This arm joins a robot's touch screen to its tilting elbow. Origin on the tilt axis, mm.

At the elbow it turns between two friction washers, 42 across, whose faces are 36 apart, on a 10 mm shoulder screw. The saddle round it has a radius of 34.7. In front, there is room down to 28 below the axis. A 6 mm cross pin, 25 behind the axis, travels with the arm and ends its 30° of tilt, from 5° below level to 25° above.

The screen's flat back stands 82 in front of the axis. It takes four M4 screws from the front, 22 across by 30 high.

A 3.6 mm cable with a 12 × 5 plug comes up from a 30 mm bore below the elbow and must reach the screen's back unseen.

Worst load: 120 N on the screen, up to 113 above or below its middle. 100 a year.

The cable has to run inside, round a pivot, so the arm is a hollow with a tube across it. Sintered PA12 makes that in one piece without a mould, which suits 100 a year. Paint covers the grain.

The barrel is 68 across and 36 wide, with 7 mm end walls that take the washers' pressure and the stop pin. A push at the screen's edge gives 120 × 113 = 13.6 N m, or 540 N on the pin at 25 mm. On two walls of 7 × 6 mm that is 6.5 MPa.

The arm is 46 high, hollowed to 22 × 40. It ends in 13 mm of solid material, deep enough for four M4 inserts, and flares with a 4 mm fillet to a wider foot against the screen.

The cable enters through a slot 26 long, from 5 in front of the axis to 21 behind it. Over 30° the barrel's surface moves 18 mm, so 26 − 18 = 8 mm always remain open for the 3.6 mm cable. A 17 mm hole lets the plug out.

The saddle's front edge sets where the slot may start. If it started 15 in front of the axis, then with the arm 25° up its front 9 mm would stand clear of the saddle, open to the eye and to a child's fingertip, which the saddle's edge could pinch as the arm comes down. From 5 in front, the slot's end stays 1.6 mm inside that edge.

The part in build123d (millimetres):

```python
"""Screen arm."""

from build123d import *

def both(*values):
    return [side * v for v in values for side in (-1, 1)]


def grid(dx, dy, at=(0, 0)):
    """The corners of a pattern dx by dy about a place; a pair if one size is 0."""
    return sorted({(at[0] + x, at[1] + y) for x in both(dx / 2) for y in both(dy / 2)})


INSERT_D, INSERT_L = 5, 8
ELBOW_D = 68
BARREL_HALF = 18
HINGE_D = 10
STOP_R = 25
STOP_PIN_D = 6
REACH = 82
SCREEN_ARM_H = 46
BARREL_BLEND, SCREEN_BLEND = 10, 4
FACE = Plane((-REACH, 0, 0), x_dir=(0, -1, 0), z_dir=(-1, 0, 0))
ARM_HOLES = grid(22, 30)
ADD = Mode.ADD
CUT = Mode.SUBTRACT


def spot(frame, x=0, y=0, z=0):
    """Where a point of a frame lies in the part."""
    return tuple((frame * Pos(x, y, z)).position)


def rod(d, start, end, mode=ADD):
    a, b = Vector(start), Vector(end)
    with Locations(Plane((a + b) / 2, z_dir=b - a)):
        Cylinder(d / 2, (b - a).length, mode=mode)


def pad(size, corner, z0, z1, places=((0, 0),), mode=ADD, on=Plane.XY):
    """Rectangles with round corners, or slots if the corner takes the whole width, from z0 to z1 over a plane."""
    with BuildSketch(on.offset(z0)) as outline:
        with Locations(*places):
            if 2 * corner >= min(size):
                SlotOverall(max(size), min(size), rotation=90 * (size[1] > size[0]))
            elif corner:
                RectangleRounded(*size, corner)
            else:
                Rectangle(*size)
    extrude(outline.sketch, z1 - z0, dir=on.z_dir, mode=mode)


SIDE = Plane.XZ  # x rearward, y up, z toward the robot's left

inside, corner, foot = BARREL_HALF - 7, 9, SCREEN_BLEND + 0.2
with BuildPart() as p:
    with BuildSketch(SIDE) as profile:
        Circle(ELBOW_D / 2 - 0.1)
        Rectangle(REACH, SCREEN_ARM_H, align=(Align.MAX, Align.CENTER))
        fillet(profile.vertices().group_by(Axis.X)[1], BARREL_BLEND)
    extrude(amount=BARREL_HALF, both=True)
    fillet([e for e in p.edges().filter_by(Plane.XZ) if e.center().X > 1 - REACH], corner)
    pad((2 * (BARREL_HALF + foot), SCREEN_ARM_H + 2 * foot), corner + foot, -1.2, 0, on=FACE)
    fillet(p.faces().filter_by(Axis.X).sort_by(Axis.X)[1].inner_wires()[0].edges(), SCREEN_BLEND)
    rod(ELBOW_D, (0, -BARREL_HALF, 0), (0, BARREL_HALF, 0))
    rod(ELBOW_D - 6, (0, -inside, 0), (0, inside, 0), CUT)
    pad((2 * inside, SCREEN_ARM_H - 6), 4, -REACH, -13, mode=CUT, on=FACE)
    rod(HINGE_D + 8, (0, -inside, 0), (0, inside, 0))
    rod(HINGE_D + 0.3, (0, -BARREL_HALF, 0), (0, BARREL_HALF, 0), CUT)
    pad((26, 18), 5, -ELBOW_D / 2, -15, [(8, 0)], CUT)  # the cable's way in from the bore below, within the saddle at every tilt
    rod(17, spot(FACE.location), spot(FACE.location, z=-14), CUT)
    for x, y in ARM_HOLES:
        rod(INSERT_D, spot(FACE.location, x, y), spot(FACE.location, x, y, -INSERT_L - 3), CUT)
    rod(STOP_PIN_D + 0.3, (STOP_R, -BARREL_HALF, 0), (STOP_R, BARREL_HALF, 0), CUT)

result = p.part
```
